Please design the rotor shaft of a 420 N m servo motor. Stations run rearward from the mounting face.

- Shaft end: 60 k6, from -82 to 0, with an M20 thread in a 60 degree centre. A plain clamping hub grips it.
- Lip seal for a 65 shaft, from 6 to 16.
- Front bearing: 65 bore, from 27 to 60; it fixes the shaft lengthwise.
- Rotor core: 75.00 bore, from 140 to 540, with a 10 mm ring of the same bore at each end.
- Rear bearing: 50 bore, from 621 to 641.
- Resolver rotor: 9.52 bore, 16 long, from 650. A 2 mm pin at radius 7 must clock it to the magnets, and an M5 screw holds it.

Peak torque is 900 N m, with 4,000 N radial at the middle of the shaft end, at 1,500 rpm.

The front end's size is given, so I check it first. At 900 N m the 60 diameter sees about 21 MPa in shear, and 4,000 N adds about 8 MPa of bending at the mounting face. 42CrMo4 carries that with ease, and its seal track can be hardened and ground. The shaft is turned from bar, with ground seats.

An 82 collar from 60 to 130 is the stop for the front bearing on one side and the core on the other. A groove with a 62 root takes a circlip in front of the bearing, so it is held both ways. The core seat is 75.06, and that 0.06 of interference carries the torque without a key. Behind it the shaft steps down to 60 and then 50, so the core and the rear bearing slide on freely until each reaches its own seat.

The resolver tail is 15.5 long, 0.5 short of the rotor, so the end screw's washer clamps the rotor and not the shaft.

The part in FreeCAD (millimetres):

```python
"""Shaft 264."""

import math
import FreeCAD as App
import Part
from FreeCAD import Vector

SHAFT_END = 82
CORE_FIT = 0.06
BEARING_FIT = 0.01
LEAD_IN = 0.8  # chamfers
POCKET_DEEP = 24
REAR_WEB = 9
RESOLVER_SUNK = 3
TAIL_D, TAIL_NECK, TAIL_L = 9.52, 19, 15.5  # the tail takes the resolver's 3/8 inch bore
TAIL_PIN, TAIL_PIN_AT, TAIL_PIN_SUNK = (2, 6), 7, 4  # clocks the resolver's rotor on the shaft
SPRING_ROOM = 3
METRIC = {5: 0.8, 20: 2.5}  # thread pitches

housing_end, rear_t = 657, 20
shaft_d, end_thread, end_depth, end_sink = 60, 20, 42, 26  # plain shaft end, k6, with a DIN 332 thread
stack_at, stack = 140, 400
core_seat, ring_t, collar = 75, 10, 82
front_bearing, bearing_at = ("6313", 65, 140, 33), 27
rear_bearing, rear_shoulder = ("6210", 50, 90, 20), 60
circlip, circlip_slot = (62, 2.5, 77), 2.65

stack_end = stack_at + stack
hub_end = bearing_at + front_bearing[3]
floor = rear_t - POCKET_DEEP  # the resolver pocket's floor, from the rear shield's joint face
seat_floor = floor - REAR_WEB
rear_bearing_at = housing_end + seat_floor - SPRING_ROOM - rear_bearing[3]
tail_at = housing_end + floor - RESOLVER_SUNK


def revolved(points):
    """A round piece from half of its section, as (radius, z)."""
    corners = [Vector(r, 0, z) for r, z in points]
    face = Part.Face(Part.makePolygon(corners + corners[:1]))
    return face.revolve(Vector(0, 0, 0), Vector(0, 0, 1), 360)


def drill_depth(thread, depth):
    return depth + 2.5 * METRIC[thread]


def tapped(thread, depth):
    """A blind tapped hole going down from z = 0, with the tap drill's run-on and point."""
    r, core, floor = thread / 2, (thread - METRIC[thread]) / 2, -drill_depth(thread, depth)
    return revolved([(0, 2), (r, 2), (r, -depth), (core, -depth), (core, floor), (0, floor - 0.6 * core)])


TAIL_THREAD, TAIL_TAP = 5, 13


def shaft_steps():
    """Diameter, first and last station of each step."""
    core_at, core_end, neck_at = stack_at - ring_t, stack_end + ring_t + 4, rear_bearing_at + rear_bearing[3] + 1
    return [(shaft_d, -SHAFT_END, 0),
            (front_bearing[1] + BEARING_FIT, 0, hub_end),
            (collar, hub_end, core_at),
            (core_seat + CORE_FIT, core_at, core_end),
            (rear_shoulder, core_end, rear_bearing_at),
            (rear_bearing[1] + BEARING_FIT, rear_bearing_at, neck_at),
            (TAIL_NECK, neck_at, tail_at),
            (TAIL_D - 0.02, tail_at, tail_at + TAIL_L)]


def shaft_corners():
    """The corners of each step, with a lead-in on the edge that faces away from the collar."""
    steps = []
    for k, (d, z0, z1) in enumerate(shaft_steps()):
        r, edge = d / 2, LEAD_IN if d > TAIL_NECK else 0.3
        front = [(r - edge, z0), (r, z0 + edge)] if k <= 2 else [(r, z0)]
        steps.append(front + ([(r, z1 - edge), (r - edge, z1)] if k >= 2 else [(r, z1)]))
    return steps


def circlip_groove():
    """DIN 471: root diameter, first and last station."""
    return circlip[0], bearing_at - circlip_slot, bearing_at


end, (root, z0, z1) = tail_at + TAIL_L, circlip_groove()
shaft = revolved([(0, -SHAFT_END), *(p for step in shaft_corners() for p in step), (0, end)])
shaft = shaft.cut(revolved([(root / 2, z0), (collar / 2, z0), (collar / 2, z1), (root / 2, z1)]))

front_face = App.Placement(Vector(0, 0, -SHAFT_END), App.Rotation(Vector(1, 0, 0), 180))
shaft = shaft.cut(tapped(end_thread, end_depth).transformed(front_face.toMatrix()))
sink_depth = end_sink / 2 / math.tan(math.radians(30))
shaft = shaft.cut(Part.makeCone(end_sink / 2, 0, sink_depth, Vector(0, 0, -SHAFT_END)))  # the 60 degree centre of DIN 332

shaft = shaft.cut(tapped(TAIL_THREAD, TAIL_TAP).translated(Vector(0, 0, end)))

# the first row of magnets is bonded in line with this hole
pin_depth = TAIL_PIN_SUNK + 1
shaft = shaft.cut(Part.makeCylinder(TAIL_PIN[0] / 2, pin_depth, Vector(TAIL_PIN_AT, 0, tail_at - pin_depth)))

result = shaft
Part.show(result)
```
